- Holds a hydraulic shock absorber on the end stop of a machine's guideway.
- Datum: the absorber's axis, which meets the stop's face squarely.
- The stop is an upright bar 30 mm wide. It reaches 61 mm above the axis and 104 mm below, and has M8 threads 48 mm above and below it.
- The absorber has an 80 mm square flange, 12 mm thick, with 9 mm holes at 56 x 56 mm. Its 45 mm body stands 10 mm out behind the flange.
- Blow: up to 40 kN along the axis, towards the stop, with the absorber at its full rating.
- A guide seat beside the stop is milled after the stop is welded on, so this part must go on later.
- Room: 46 mm outward from the axis, and 76 mm down.
- 48 a year.

The stop is narrower than the absorber's body, so the flange needs a wider plate between them. It is milled from S235 bar, 120 x 80 x 20 mm, and blackened.

A groove 31.4 mm wide and 4 mm deep sits on the 30 mm stop and keeps the plate from turning. Its edges have a 0.5 mm lead-in. Rolled bar of 30 mm may be up to 1 mm over size, and a groove of 30.4 mm would then be 0.6 mm too narrow. This one has 0.4 mm to spare on a bar of 31 mm, so the stop can stay as rolled. On a bar of just 30 mm the plate can turn 1.4 mm in 120 mm, or 0.7 degrees, which does a round absorber no harm. Two M8 screws hold the plate. They only locate it, since the blow presses it onto the stop: 40,000 N on 2,218 mm² of contact is 18 MPa.

The 45.4 mm bore takes the body's 10 mm tail. With 16 mm of plate left over the stop, the tail ends 6 mm short of it, which leaves room to set the absorber. Four M8 threads at 56 x 56 mm lie outside the groove and so have the full 20 mm.

The model, in build123d:

```python
"""Absorber plate. The absorber's flange bears on z = 0, with its tail in the bore; the groove sits on the stop. x runs up the stop."""

from types import SimpleNamespace as Sizes
from build123d import *

STANDING, HANGING = (Align.CENTER, Align.CENTER, Align.MIN), (Align.CENTER, Align.CENTER, Align.MAX)


def row(count, pitch, middle=0):
    return [middle + (i - (count - 1) / 2) * pitch for i in range(count)]


def grid(xs, ys):
    return [(x, y) for x in xs for y in ys]


def corners(dx, dy, x=0, y=0):
    return grid(row(2, dx, x), row(2, dy, y))


CLEAR = {3: 3.4, 4: 4.5, 5: 5.5, 6: 6.6, 8: 9, 10: 11, 12: 13.5, 16: 17.5, 20: 22, 24: 26}
X_STOP = (30, 200, 165)
ABSORBER = Sizes(d=45, tail=10, body=135, reach=235, stroke=75, bore=24, piston=12, guide=30, rod=14, head=35, head_h=12, flange=80, flange_t=12,
                 bolt=8, bolts=corners(56, 56))
ABSORBER_PLATE, ABSORBER_PLATE_BOLTS, ABSORBER_GROOVE, ABSORBER_PLAY, ABSORBER_LEAD_IN = (120, 80, 20), grid(row(2, 96), [0]), 4, 0.4, 0.5
STOP_OVER = 1  # the stop's rolled bar may be this much over size


def holes(d, spots, face, depth=None):
    """Holes sunk into a face (a height, or a place); without a depth they go right through."""
    face = face if isinstance(face, Location) else Pos(0, 0, face)
    with Locations(*[face * Pos(*spot) for spot in spots]):
        if depth:
            Cylinder(d / 2, depth, align=HANGING, mode=Mode.SUBTRACT)
        else:
            Hole(d / 2)


def brick(xs, ys, zs, mode=Mode.ADD):
    with Locations((min(xs), min(ys), min(zs))):
        Box(*(abs(b - a) for a, b in (xs, ys, zs)), align=Align.MIN, mode=mode)


def span(width, middle=0):
    return middle - width / 2, middle + width / 2


ABSORBER_SEAT = ABSORBER_PLATE[2] - ABSORBER_GROOVE  # from the stop's face

length, _, t = ABSORBER_PLATE
with BuildPart() as part:
    Box(*ABSORBER_PLATE, align=STANDING)
    brick(span(length), span(X_STOP[0] + STOP_OVER + ABSORBER_PLAY), (ABSORBER_SEAT, t), Mode.SUBTRACT)
    chamfer(part.edges().filter_by(Axis.X).group_by(Axis.Z)[-1].sort_by(Axis.Y)[1:3], ABSORBER_LEAD_IN)
    holes(ABSORBER.d + ABSORBER_PLAY, [(0, 0)], t)
    holes(ABSORBER.bolt, ABSORBER.bolts, t)
    holes(CLEAR[8], ABSORBER_PLATE_BOLTS, t)

result = part.part
```
